Closes the electronics at the back of a servo motor against splashes (IP44). Datum: the bracket face under the gasket, positive rearward; x points to the lead side.

- Gasket: 1 mm silicone, to be squeezed to 0.8 and no more.
- Bracket: a platform 53.2 mm across and 1.5 high; M3 threads at (±15.6, ±25.8); an ear on the lead side with M2.5 threads at (40.5, ±14). It heats up to 110 °C.
- M3 screws are 45 mm long, with a 3 mm washer stack under the head, and need at least 4 mm of thread in the 4.5 mm bracket. Beyond it their tips have 4 mm of room.
- Inside: a round board 46 mm across; its lead socket ends at 28.7.
- A 6 mm lead leaves along +x at 14.5, in a grommet for a 9 mm hole in a 2 mm wall.
- Neighbouring motors at 68 mm centres; depth up to 55 mm; lead side up to 55 mm from the axis.
- Flame class V0; 50,000 a year.

A deep, closed shape in tens of thousands is an injection moulding. V0 PBT with 30% glass, 2 mm walls and 0.5° of draft was chosen, parted on the rim. Flame-retardant polycarbonate keeps its shape to about 125 °C, but only under a light load, and the stops on the 110 °C bracket bear more. The glass makes PBT shrink unevenly, so the tool is corrected after the first shots until the rim is flat within 0.1 mm, half the gasket's squeeze. One slide forms the grommet's hole.

The gasket must not be crushed, so the cover lands on solid stops. A rib on each screw column rests on the platform, and a stub under each side lug rests on the ear. Both leave 0.8 mm under the rim. But each rib touches the platform on only 6.4 mm²: at 0.5 N m an M3 screw pulls about 830 N, which is 130 MPa and crushes the rib, then the gasket. The four M3 screws are therefore tightened to only 0.1 N m beyond their running torque, about 170 N and at most 26 MPa; the model's heading gives this limit for the assembly drawing. Polycarbonate creeps under that at 110 °C, while the glass-filled PBT still bears about 60 MPa there. So light a pull needs a soft gasket, and its designer is asked for silicone of 40 Shore A: the rim presses on about 550 mm² of it, which at 0.8 mm takes about 1 MPa, or 550 N of the four screws' 680 N. The 53.6 mm opening centres the cover on the platform.

The M3 screws run through columns, so tightening does not bend the end wall. Their seats lie 4.2 mm below the raised middle of the end face, at 35.8 mm. With the washer stack, that puts the 45 mm screws right through the bracket's thread and 1.7 mm into the room beyond. A box 20 mm wide on the lead side gives the wires room to turn toward the board. Its two lugs hold that end down on the gasket.

The model, in CadQuery:

```python
"""Encoder cover.

Z is 0 on the motor's mounting face and negative toward the rear: the bracket face under the gasket, the brief's datum, is z = -59.5.
Material: PBT-GF30 V0. Assembly: tighten the four M3 screws to 0.1 N m beyond their running torque, or the stop ribs are crushed.
"""

import math
import cadquery as cq

RIM_SECTION = (30.4, 20, 21.7)
COVER_SECTION = (29.4, 18.9, 20.6)
EDGE_R = 1  # along the flats
ROOT_R = 3  # in the corner recesses
MOULD_DRAFT = 0.5
INSIDE_R = 0.5  # inside corners of mouldings and castings
FLANGE_SIDE = 60
BAND_REAR = -59.5
RIM_FRONT = -60.3
RIM_REAR = -63
LOBE_REAR = -95.3
COVER_REAR = -99.5
M25_CLEAR = 2.9
COVER_SCREW_AT = (15.6, 25.8)
WASHER_BORE = 3.2
PLATFORM_D, PLATFORM_Z, PLATFORM_CLEAR = 53.2, -61, 0.4  # centres and seats the cover by its four columns
CARRIER_R = 23
COVER_WALL, COVER_EDGE_R, RIM_EDGE_R = 2, 0.8, 0.4
CROWN_Y = 21.7  # half width of the raised middle of the end face
COLUMN_R = 3.4
STOP_W, STOP_R = 3.5, 24  # a rib on each column lands on the platform and stops the gasket's squeeze
BOX_TOP, BOX_W, BOX_END = 44.5, 20, -84  # outlet box of the encoder lead
BOX_SCREW_AT = (40.5, 14)
BOX_LUG_W, BOX_LUG_END, BOX_STOP_D = 7, -64, 5.5  # a stop under each lug lands on the bracket's ear
ENCODER_LEAD_Z = -74
GROMMET_HOLE = 9


def slope(degrees):
    return math.tan(math.radians(degrees))


def four(x, y):
    return [(x, y), (-x, y), (-x, -y), (x, -y)]


def pair(x, y):
    return [(x, y), (x, -y)]


COVER_HOLES = four(*COVER_SCREW_AT)
BOX_HOLES = pair(*BOX_SCREW_AT)


def frame_section(section, box=None, inset=0.0):
    """A square with recessed corners. box: (top, width, corner radius) of a lug on the lead side."""
    flat, half, root = section[0] - inset, section[1] - inset, section[2] - 0.85 * inset
    corner = [(flat, half), (root, root), (half, flat)]
    points = corner + [(-y, x) for x, y in corner] + [(-x, -y) for x, y in corner] + [(y, -x) for x, y in corner]
    radii = [EDGE_R, ROOT_R + inset, EDGE_R] * 4
    if box:
        top, side = box[0] - inset, box[1] / 2 - inset
        points += [(flat, -side), (top, -side), (top, side), (flat, side)]
        radii += [EDGE_R, box[2], box[2], EDGE_R]
    outline = cq.Sketch().polygon(points + points[:1])
    for (x, y), radius in zip(points, radii):
        outline.reset().vertices(cq.selectors.NearestToPointSelector((x, y, 0))).fillet(radius)
    return outline.reset()


def drafted(section, start, end, angle):
    """A section drawn from one level to another, narrowing on its way."""
    base = cq.Plane((0, 0, start), (1, 0, 0), (0, 0, math.copysign(1, end - start)))
    return cq.Workplane(base).placeSketch(section).extrude(abs(end - start), taper=angle)


def cored_hole(d, start, end, angle=MOULD_DRAFT):
    """The room of a core pin that is d across at its tip."""
    root = d / 2 + abs(end - start) * slope(angle)
    return (
        cq.Workplane("XZ")
        .polyline([(0, start), (root, start), (d / 2, end), (0, end)])
        .close()
        .revolve(360, (0, 0, 0), (0, 1, 0))
    )


def cover_solid(inset, start):
    """The cover's outside (inset 0) or the room in it, from a level near the rim to the end face."""
    grow = inset - (start - RIM_REAR) * slope(MOULD_DRAFT)
    plain = frame_section(COVER_SECTION, inset=grow)
    if inset:
        columns = [cq.Location((x, y, 0), (0, 0, 1), math.degrees(math.atan2(y, x))) for x, y in COVER_HOLES]
        rib = 2 * (math.hypot(*COVER_SCREW_AT) - STOP_R - STOP_W / 2)
        plain.push(columns).circle(COLUMN_R, mode="s").slot(rib, STOP_W, mode="s").reset().clean()
        plain.vertices().filter(
            lambda v: any(abs(math.dist(v.toTuple()[:2], xy) - COLUMN_R) < 0.01 for xy in COVER_HOLES)
        ).fillet(INSIDE_R).reset()

    length = BOX_TOP - CARRIER_R
    box = (
        cq.Sketch()
        .push([(BOX_TOP - grow - length / 2, 0)])
        .rect(length, BOX_W - 2 * grow)
        .reset()
        .vertices()
        .fillet(3 - inset)
        .reset()
    )

    # the top and bottom lobes end short of the crown
    y, z = CROWN_Y - inset, LOBE_REAR + inset
    behind_lobe = (
        cq.Workplane("YZ")
        .polyline([(y, COVER_REAR - 1), (FLANGE_SIDE, COVER_REAR - 1), (FLANGE_SIDE, z), (y + 0.2, z)])
        .close()
        .extrude(FLANGE_SIDE, both=True)
    )
    return (
        drafted(plain, start, COVER_REAR + inset, MOULD_DRAFT)
        .cut(behind_lobe)
        .cut(behind_lobe.mirror("XZ"))
        .faces("<Z")
        .edges()
        .fillet(INSIDE_R if inset else COVER_EDGE_R)
        .union(drafted(box, start, BOX_END + inset, MOULD_DRAFT))
    )


def cover_shell():
    """The cover without its holes."""
    margin = RIM_SECTION[0] - COVER_SECTION[0]
    rim = frame_section(RIM_SECTION, (BOX_TOP + margin, BOX_W + 2 * margin, 3 + margin))
    lugs = (
        cq.Sketch()
        .push([cq.Location((BOX_SCREW_AT[0], 0, 0), (0, 0, 1), 90)])
        .slot(2 * BOX_SCREW_AT[1], BOX_LUG_W)
        .reset()
    )
    shell = (
        drafted(rim, RIM_FRONT, RIM_REAR, MOULD_DRAFT)
        .faces("<Z")
        .edges()
        .fillet(RIM_EDGE_R)
        .union(cover_solid(0, RIM_REAR))
        .union(drafted(lugs, RIM_FRONT, BOX_LUG_END, MOULD_DRAFT))
    )
    for x, y in BOX_HOLES:
        shell = shell.union(cored_hole(BOX_STOP_D, RIM_FRONT, BAND_REAR).translate((x, y, 0)))
    return shell.cut(cover_solid(COVER_WALL, RIM_FRONT)).cut(
        cored_hole(PLATFORM_D + PLATFORM_CLEAR, RIM_FRONT, PLATFORM_Z)
    )


ENCODER_WALL = cq.Plane((BOX_TOP - (RIM_REAR - ENCODER_LEAD_Z) * slope(MOULD_DRAFT), 0, ENCODER_LEAD_Z), (0, 1, 0), (1, 0, 0))

cover = cover_shell()
for x, y in COVER_HOLES:
    cover = cover.cut(cored_hole(WASHER_BORE, RIM_FRONT, LOBE_REAR).translate((x, y, 0)))
for x, y in BOX_HOLES:
    cover = cover.cut(cored_hole(M25_CLEAR, BAND_REAR, BOX_LUG_END).translate((x, y, 0)))
cover = cover.cut(cq.Workplane(ENCODER_WALL).circle(GROMMET_HOLE / 2).extrude(2 * COVER_WALL, both=True))

result = cover
```
